Two small idler gears turn at the two ends of one long peg in a toy gearbox, and something has to keep them apart and against their cranks.

- The idlers' back faces are 19.8 mm apart and need a little end play.
- Between them the peg tapers from 4.85 mm to about 4.5 mm.
- A gear of 8.1 mm tip radius turns beside the peg, its axis 11.75 mm from the peg's. It runs from 11.4 to 13.7 mm along the gap, counted from the peg's thick end.
- The load is only the idlers' light end thrust.
- A child drops it on by hand; it needs no fixing. 120,000 a year.

With only end thrust to carry, a plain moulded ABS ring is enough. It is 19.6 mm long, so the idlers keep 0.2 mm of end play.

The peg tapers, and the ring's bore follows it: 5.0 mm at the thick end and 4.66 mm at the other. That keeps about 0.15 mm on the diameter all along, where a straight bore would hang loose at the thin end. The same taper lets the ring leave its core pin. It also means that the ring goes on one way only, wide end first. The ends differ by just 0.34 mm, which a child will hardly see; turned round, the ring sticks about 11 mm short of its place, so the child must be told to flip it then and not to push.

Outside, the passing gear leaves 11.75 - 8.1 = 3.65 mm of radius. The ring is 6.8 mm across at its wide end and has narrowed to about 6.6 mm beside the gear, so the teeth pass with some 0.35 mm to spare. The wall comes to 0.9 mm throughout.

CAD program (CadQuery, mm):

```python
"""Spacer ring. Keeps the two idlers of a peg against their cranks.

z = 0 is the ring's middle; its wide end, at -z, sits at the peg's thick end.
"""

import math
import cadquery as cq

LEAST_DRAFT = 0.5  # the ring's bore and outside, degrees
FLOAT = 0.1  # end play; the bore has 1.5 times this on the diameter
AXLE_NECK_D = 4.85  # between the idlers, where peg and spacer ring pass the output gear's teeth
CRANK_IN = 10.9
IDLER_FLANGE_T = 0.9
RING_D, RING_L = 6.8, 2 * (CRANK_IN - IDLER_FLANGE_T - 2 * FLOAT)


def lean(length, angle):
    """What a drafted wall moves over that length."""
    return abs(length) * math.tan(math.radians(angle))


outer_r = RING_D / 2
bore_r = (AXLE_NECK_D + 1.5 * FLOAT) / 2
draft = lean(RING_L, LEAST_DRAFT)

ring = (
    cq.Workplane("XZ")
    .polyline(
        [
            (bore_r, -RING_L / 2),
            (outer_r, -RING_L / 2),
            (outer_r - draft, RING_L / 2),
            (bore_r - draft, RING_L / 2),
        ]
    )
    .close()
    .revolve(360, (0, 0, 0), (0, 1, 0))
)

result = ring
```
